- Draw back two catches that hold a stack of plates, both at once, with one pull of a solenoid.
- Datum: centre of the plate opening; x across, y rearward, z up from the floor of a pocket 1.7 mm deep in which the part slides. A frame closes the pocket from above as far back as y 82; behind that it is open.
- The opening, 88.3 mm in x by 130.5 mm in y, stays clear.
- Each catch has two upright 2.5 mm pins, at x ±49.45, y ±38.5 at rest. The catches must move outward by at least 3 mm.
- With the solenoid off, a catch must still be free to spring outward by its full 3.6 mm.
- Each catch's spring resists with up to 1 N.
- Solenoid: 10 mm stroke rearward, 6 N. Its plunger ends at x -13, y 96, z 14.7, with an M3 thread.
- Runs dry, near laboratory liquids.
- 200 a year.

One flat piece can reach all four pins if it straddles the opening: two arms 10.6 mm wide, joined behind it by a 9 mm bar. Stainless sheet of 1.5 mm slides in the 1.7 mm pocket. It is laser cut, and a 12 mm tab is folded up to meet the plunger, with a 4 mm hole for its screw.

Each arm has two cam windows. Their sloped edge rises 3.4 mm over the 10 mm pull and drives the pins outward. At the rest end the windows are 4 mm wider than a pin needs, so a catch can still spring back by itself. The inner web beside a window is about 1.5 mm.

The slope is 18.8 degrees. With friction of 0.3, two springs of 1 N need 2 x tan(18.8° + 16.7°) = 1.4 N of the solenoid's 6 N, before the catches' own friction. The cams are uncoated and run without grease, and dry steel can exceed that friction, so the pull is to be tested.

CAD program (build123d, mm):

```python
"""Release fork."""

from build123d import *

RIGHT = (1, 0, 0)
FRONT = (0, -1, 0)
REAR = (0, 1, 0)
SIDES = (-1, 1)
CUT = Mode.SUBTRACT
SHEET = 1.5


def facing(out, points):
    """Places for screws and holes whose heads look along out."""
    return [Location(Plane(point, x_dir=REAR if out[0] else RIGHT, z_dir=out)) for point in points]


def span(size, middle=0):
    return middle - size / 2, middle + size / 2


NEST = (86.3, 128.5)
BIG_COIL = (39, 28, 24, 13, 10, 20)
PULL = 10
CAM_RISE, CAM_WINDOW = 3.4, 4  # rise of the slope over the pull; free way of a pin at rest
CATCH_PINS = [Pos(6.3, s * 38.5, -1.5) for s in SIDES]
FORK_ARM, FORK_TAB = (NEST[0] / 2 + 3.4, NEST[0] / 2 + 14), (-13, 96)
FORK_LINE = [(-54, SHEET / 2), (FORK_TAB[1] - SHEET / 2, SHEET / 2), (FORK_TAB[1] - SHEET / 2, 20)]
FORK_SCREW = facing(FRONT, [(FORK_TAB[0], FORK_TAB[1] - SHEET, SHEET + 0.2 + BIG_COIL[3])])


def rod(d, start, end, places=((0, 0),), mode=Mode.ADD):
    """A cylinder along the z of each place."""
    with Locations(*places), Locations((0, 0, (start + end) / 2)):
        Cylinder(d / 2, abs(end - start), mode=mode)


def folded(line, width, plane=Plane.YZ):
    """Sheet along a middle line, bent at an inside radius of one thickness."""
    with BuildPart(mode=Mode.PRIVATE) as sheet:
        with BuildSketch(plane):
            with BuildLine():
                FilletPolyline(line, radius=1.5 * SHEET)
            trace(line_width=SHEET)
        extrude(amount=width / 2, both=True)
    return sheet.part


def fork_outline(play=0, travel=0):
    with BuildSketch() as fork:
        for x, y in ((FORK_ARM, (-54, 92)), ((-FORK_ARM[1], -FORK_ARM[0]), (-54, 92)), (span(2 * FORK_ARM[1]), (80, 92)), (span(12, FORK_TAB[0]), (85, 100))):
            with Locations((x[0] - play, y[0])):
                Rectangle(x[1] - x[0] + 2 * play, y[1] - y[0] - 3 * (y[1] < 100) + travel, align=Align.MIN)
        fillet([v for v in fork.vertices() if play or v.Y < 85 or abs(v.X) > 30], 2.1 if play else 2.5)
    return fork.sketch


with BuildPart() as fork:
    add(folded(FORK_LINE, 2 * FORK_ARM[1]))
    extrude(fork_outline(), 30, mode=Mode.INTERSECT)
    with BuildSketch():  # cam windows, which spread the two catches
        for s in SIDES:
            for pin in CATCH_PINS:
                x, y = NEST[0] / 2 + pin.position.X, pin.position.Y
                Polygon(*[(s * (x + u), y + v) for u, v in ((0, 0), (CAM_RISE, -PULL), (CAM_WINDOW, -PULL), (CAM_WINDOW, 0))][::s], align=None)
        offset(amount=1.35)
    extrude(amount=SHEET, mode=CUT)
    rod(4, 0, -SHEET, FORK_SCREW, CUT)

result = fork.part
```
